A desiccant dryer bakes its bed from behind with a heating plate. One part must hold the whole stack against a flat steel wall and let air reach the bed.

- The stack, from the wall outwards: an insulating mat 15 mm thick when free, to be held at 14; a 4 mm heating plate; an 11 mm pack of desiccant beads in mesh. Each is 347 × 97 mm, and together they weigh about 0.64 kg.
- The plate limits itself at 200 °C.
- Air passes over the pack's outer face through a space 40 mm deep from the wall. At least 8 mm must stay free.
- Two M4 studs stand on the wall, on the long centreline, 186 mm each side of the middle.
- End walls limit the length to 392 mm.
- The heater's cable leaves at one end through a grommet for a 10 mm hole, 25 mm off the centreline and 16 mm from the wall.
- 1,000 a year.

Heat settles the material: beside a 200 °C plate I do not want to rely on a coating, so the tray is bare 304 stainless, 1 mm thick, laser cut and folded.

It is an open box, 352 × 100 mm and 30 mm deep, placed over the stack. The inside depth is 29 mm, which equals 14 + 4 + 11. When its rim meets the wall, the mat is squeezed by 1 mm and keeps bed and heater pressed together. The outer face then leaves 10 mm for air.

That face has thirty windows of 29 × 26 mm with 5 mm webs. They open about two thirds of the bed, and the webs hold the mesh pack flat. At the ends, 17 mm lips turn outwards with 5 mm holes for the studs, 386 mm overall. One end wall has the 10 mm grommet hole. The corners stay open, since nothing has to seal there.

The model, in CadQuery:

```python
"""Sieve tray. Presses the thin bed of sieve on the heating plate, and that on its lagging.

z = 0 is the outer face, and the rim meets the wall at z = 30.
GLAND_Y and HEATER_Z are in the wall's own axes: y and z run the other way, and z starts at the back of its 1 mm sheet.
"""

import cadquery as cq

BOTH = (-1, 1)
THIN = 1
GROMMET_D = 10
TRAY_L, TRAY_W, TRAY_LIP, TRAY_STUDS = 352, 100, 17, [(s * 186, 0) for s in BOTH]
SIEVE_T = 11
HEATER_T = 4
LAGGING = 14
TRAY_H = LAGGING + HEATER_T + SIEVE_T + THIN  # the rest of the chamber is the air's way over the sieve
GLAND_Y, HEATER_Z = -25, THIN + LAGGING + HEATER_T / 2


def channel(plane, mirror_plane, w, depth, t, length, lip=0):
    """U section, extruded both ways from the plane; its lips turn out."""
    half = w / 2
    section = cq.Workplane(plane).lineTo(half - 2 * t, 0).tangentArcPoint((2 * t, 2 * t))
    if lip:
        section = (
            section.lineTo(half, depth - 2 * t)
            .tangentArcPoint((t, t))
            .lineTo(half + lip, depth - t)
            .lineTo(half + lip, depth)
            .lineTo(half + t, depth)
            .tangentArcPoint((-2 * t, -2 * t))
        )
    else:
        section = section.lineTo(half, depth).lineTo(half - t, depth)
    side = (
        section.lineTo(half - t, 2 * t)
        .tangentArcPoint((-t, -t))
        .lineTo(0, t)
        .close()
        .extrude(length / 2, both=True)
    )
    return side.union(side.mirror(mirror_plane))


def pan(w, h, depth, t, side_lip=0):
    """Tray on z = 0 with four walls and relieved corners."""
    relief = 5 * t
    long_walls = channel("YZ", "XZ", h, depth, t, w - 2 * t - 0.4).cut(
        cq.Workplane().pushPoints([(s * w / 2, 0) for s in BOTH]).box(relief, h, relief)
    )
    short_walls = channel("XZ", "YZ", w, depth, t, h - 2 * t - 0.4, side_lip).cut(
        cq.Workplane().pushPoints([(0, s * h / 2) for s in BOTH]).box(w, relief, relief)
    )
    return long_walls.union(short_walls)


windows = cq.Workplane().rarray(34, 31, 10, 3).rect(29, 26).extrude(THIN).edges("|Z").fillet(3)
studs = cq.Workplane().pushPoints(TRAY_STUDS).circle(2.5).extrude(TRAY_H + THIN)
gland = (
    cq.Workplane("YZ", origin=(TRAY_L / 2 - THIN, -GLAND_Y, THIN + TRAY_H - HEATER_Z))
    .circle(GROMMET_D / 2)
    .extrude(2 * THIN)
)

result = pan(TRAY_L, TRAY_W, TRAY_H, THIN, TRAY_LIP).cut(windows).cut(studs).cut(gland)
```
